The moving table of a belt-driven axis carries 15 kg and takes 250 N sideways. Heights count from the beam's underside, lengths and widths from the table's middle.
- Beam top at 37.5; above height 25.5, rods and beam lie within ±21.
- Four rollers, 17 x 8 mm, mid-height 31, at ±28.5 across, on M5 x 20 screws from below with 3.5 mm spacers above them. Two screws are fixed; the other two end in adjusting bushes, 15.95 x 11.7, reached from above, which shift them 0.75 mm.
- Two belt sliders, pulling up to 392 N: wings 29.6 wide, heights 41.7 to 47.8, on necks 23.5 wide.
- Their thrust plates, 32.5 x 2 mm, drop in from above, outer faces at ±35.5, heights 41 to 52.5.
- End caps: M3 at ±23, height 44.75. A switch flag needs two M3 in one flank.
- Motor flange top at 52.5; tool plates must pass over it.
- Room 90 x 85 mm. 500 a year.

The tunnel over the beam and the T-slot for the sliders run straight through, so I extrude the section in 6063-T6 and mill the rest. The body is 84 x 78 mm. Its table lies at 53.5, 1 mm above the motor flange, and the tunnel's roof at 38.5, 1 mm above the beam.

The T-slot is 30 mm wide and 6.5 mm high, 0.2 mm clear around the wings. Slots 2.5 mm wide cross it for the thrust plates, which pass the belt's pull into solid metal.

The rollers stand 48 mm apart lengthwise, in 19 mm rooms cut from below, so a roller shifted by 0.75 mm still clears. The fixed axles get M5 threads 10 mm deep. Each bush has a 16 mm seat, 12 mm deep, over a 3 mm floor that its screw clamps; the 7 mm hole there lets the screw shift.

Eight M5 threads take the payload, four at 20 x 56 and four at 73 x 62 mm.

CAD program (build123d, mm):

```python
"""Carriage."""

import math
from build123d import *

THREAD = {2.5: (0.45, 2.05, 2.7), 3: (0.5, 2.5, 3.4), 4: (0.7, 3.3, 4.5), 5: (0.8, 4.2, 5.5)}
DRILL_POINT = 140
LEAD_IN = 0.3
BEAM_H = 37.5
CHANNEL_W = 25
ROD_D = 6
ROD_Y = 18
ROLLER_ROOT = 15
AXLE = 5
ROLLER_X, ROLLER_Y = 24, ROD_Y + (ROD_D + ROLLER_ROOT) / 2
CAR_L, CAR_W, CAR_Z, CAR_TOP, CAR_CHAMFER = 84, 78, 30, 53.5, 2  # the table stands 1 above the motor mount
TUNNEL_W, TUNNEL_Z = 44, BEAM_H + 1
TRAY_W, TRAY_DEPTH = 35, 1
TEE_W, TEE_Z = 30, (41.5, 48)  # T-slot for the belt sliders
ROLLER_ROOM = 19
BUSH_D = 16
THROW = 0.75
BUSH_TURN = -20
BUSH_SEAT = 12
BUSH_Y = ROLLER_Y + THROW * math.sin(math.radians(BUSH_TURN))
BUSHES = [(x, -BUSH_Y) for x in (-ROLLER_X, ROLLER_X)]
FIXED_AXLES = [(x, ROLLER_Y) for x in (-ROLLER_X, ROLLER_X)]
ROLLER_ROOMS = [(x, y) for x in (-ROLLER_X, ROLLER_X) for y in (-BUSH_Y, BUSH_Y)]
AXLE_HOLE = 7
AXLE_THREAD = 10
TABLE_HOLES = [(sx * x, sy * y) for x, y in ((10, 28), (36.5, 31)) for sx in (-1, 1) for sy in (-1, 1)]
TABLE_THREAD = 10
FLAG_HOLES, FLAG_THREAD = [(-8, 35), (8, 35)], 6  # M3 in the flank at +Y, for the flag that trips the host's switches
THRUST_X, THRUST_W, THRUST_T, THRUST_Z, THRUST_SLOT = 33.5, 32.5, 2, 41, 2.5
JACK_Z = sum(TEE_Z) / 2
CAP_SCREW_Y = 23
CAP_THREAD = 7.5
TOP = (Align.CENTER, Align.CENTER, Align.MAX)


def both_sides(half):
    """A closed outline from its half at positive Y."""
    return half + [(-y, z) for y, z in half[::-1]]


def point_length(d):
    return d / 2 / math.tan(math.radians(DRILL_POINT / 2))


def drilled(d, depth):
    """A blind hole down from the origin, with the drill's point."""
    with BuildPart() as hole:
        with BuildSketch(Plane.XZ):
            Polygon((0, 0), (0, -depth - point_length(d)), (d / 2, -depth), (d / 2, 0), align=None)
        revolve(axis=Axis.Z)
    return hole.part


def drill_depth(m, thread):
    """Full diameter under a blind thread: two pitches of room for the tap."""
    return thread + 2 * THREAD[m][0]


def tapped(m, thread):
    """A blind tapped hole down from the origin."""
    with BuildPart() as hole:
        add(drilled(THREAD[m][1], drill_depth(m, thread)))
        Cylinder(m / 2, thread, align=TOP)
    return hole.part


def lead_in(d, size=LEAD_IN):
    """The chamfer at the mouth of a bore that runs down from the origin."""
    return Solid.make_cone(d / 2 + size, d / 2, size, Plane(origin=(0, 0, 0), z_dir=(0, 0, -1)))


def on_end(x, way, spots):
    """Places at (y, z) on a face across X that looks along way."""
    return [Plane((x, y, z), z_dir=(way, 0, 0)) for y, z in spots]


def carriage_section():
    half = CAR_W / 2
    with BuildSketch() as section:
        Polygon(*both_sides([(TEE_W / 2, TEE_Z[1]), (TEE_W / 2, TEE_Z[0]), (CHANNEL_W / 2, TEE_Z[0]), (CHANNEL_W / 2, TUNNEL_Z),
                             (TUNNEL_W / 2, TUNNEL_Z), (TUNNEL_W / 2, CAR_Z), (half, CAR_Z), (half, CAR_TOP - CAR_CHAMFER),
                             (half - CAR_CHAMFER, CAR_TOP), (TRAY_W / 2, CAR_TOP), (TRAY_W / 2, CAR_TOP - TRAY_DEPTH)]), align=None)
        fillet(section.vertices(), 0.4)
    return section.sketch


with BuildPart() as carriage:
    extrude(Plane.YZ * carriage_section(), amount=CAR_L / 2, both=True)
    with Locations((0, 0, CAR_TOP)):
        with Locations(*BUSHES):
            Cylinder(BUSH_D / 2, BUSH_SEAT, align=TOP, mode=Mode.SUBTRACT)
            add(lead_in(BUSH_D), mode=Mode.SUBTRACT)
            Cylinder(AXLE_HOLE / 2, CAR_TOP, align=TOP, mode=Mode.SUBTRACT)
        with Locations(*TABLE_HOLES):
            add(tapped(5, TABLE_THREAD), mode=Mode.SUBTRACT)
    # cross slots for the thrust plates
    with BuildSketch(Plane.XY.offset(THRUST_Z)):
        with GridLocations(2 * (THRUST_X + THRUST_T) - THRUST_SLOT, 0, 2, 1):
            SlotCenterToCenter(THRUST_W, THRUST_SLOT, rotation=90)
    extrude(amount=CAR_TOP, mode=Mode.SUBTRACT)
    with Locations(*[(x, y, TUNNEL_Z) for x, y in ROLLER_ROOMS]):
        Cylinder(ROLLER_ROOM / 2, TUNNEL_Z, align=TOP, mode=Mode.SUBTRACT)
    with Locations(*[Plane((x, y, TUNNEL_Z), z_dir=(0, 0, -1)) for x, y in FIXED_AXLES]):
        add(tapped(AXLE, AXLE_THREAD), mode=Mode.SUBTRACT)
    for way in (-1, 1):
        with Locations(*on_end(way * CAR_L / 2, way, [(-CAP_SCREW_Y, JACK_Z), (CAP_SCREW_Y, JACK_Z)])):
            add(tapped(3, CAP_THREAD), mode=Mode.SUBTRACT)
    with Locations(*[Plane((x, CAR_W / 2, z), z_dir=(0, 1, 0)) for x, z in FLAG_HOLES]):
        add(tapped(3, FLAG_THREAD), mode=Mode.SUBTRACT)

result = carriage.part
```
